Please design the shaft of a small outrunner motor that drives a drone's propeller directly at 7,300 rpm. Heights are in mm from the underside of the motor's base.

Two 684 ball bearings (4 mm bore) sit at 1 to 5 and at 10.5 to 14.5. Spacers 1 mm thick lie below the lower and above the upper one. The aluminium bell is pressed on from 15.5 to 22, in a 4 mm bore, with a grub screw at 19.9. A DIN 6799 clip of size 3.2 retains the shaft under the lower spacer, at 0.

The propeller's 4.1 mm bore centres on the shaft from 22 to 26.5. Nothing may reach below -2 or above 28. The propeller is screwed to the bell, so the shaft carries no drive torque, but it takes 13 N of thrust upward. Yearly need: 18,000.

Running true matters more here than strength. The thrust makes only 13 / 8 = 1.6 MPa in the section left under the clip's groove.

The shaft is sawn from bar, and chamfered and grooved while soft. It is then hardened to about 50 HRC and ground. Stainless 420 takes that hardness, so neither the bearings nor the grub screw mark it easily, and it resists damp without plating.

Most of the length is 4 mm for the bearings and propeller. From 15.5 to 22 it grows to 4.02 mm, which gives the bell its press fit, while the bearings still go on from below with a lighter press.

The groove is 3.2 mm in diameter and 0.7 mm wide, directly under the lower spacer. The ends lie at -1.8 and 27, inside the room given, so the whole propeller hub is centred. Chamfers of 0.3 mm lead the bearings on.

CAD program (build123d, mm):

```python
"""Motor shaft."""

from build123d import *

BELL_Z = 15.5
SEAT_Z = 22
SHAFT_D = 4
SHAFT_Z, GROOVE_D, GROOVE_W = (-1.8, 27), 3.2, 0.7  # DIN 6799 groove
SHAFT_PRESS = 0.02
UP = (Align.CENTER, Align.CENTER, Align.MIN)

with BuildPart() as shaft:
    with Locations((0, 0, SHAFT_Z[0])):
        Cylinder(SHAFT_D / 2, SHAFT_Z[1] - SHAFT_Z[0], align=UP)
    chamfer(shaft.edges().filter_by(GeomType.CIRCLE), 0.3)
    with Locations((0, 0, BELL_Z)):
        Cylinder((SHAFT_D + SHAFT_PRESS) / 2, SEAT_Z - BELL_Z, align=UP)
    with BuildSketch():
        Circle(SHAFT_D)
        Circle(GROOVE_D / 2, mode=Mode.SUBTRACT)
    extrude(amount=-GROOVE_W, mode=Mode.SUBTRACT)

result = shaft.part
```
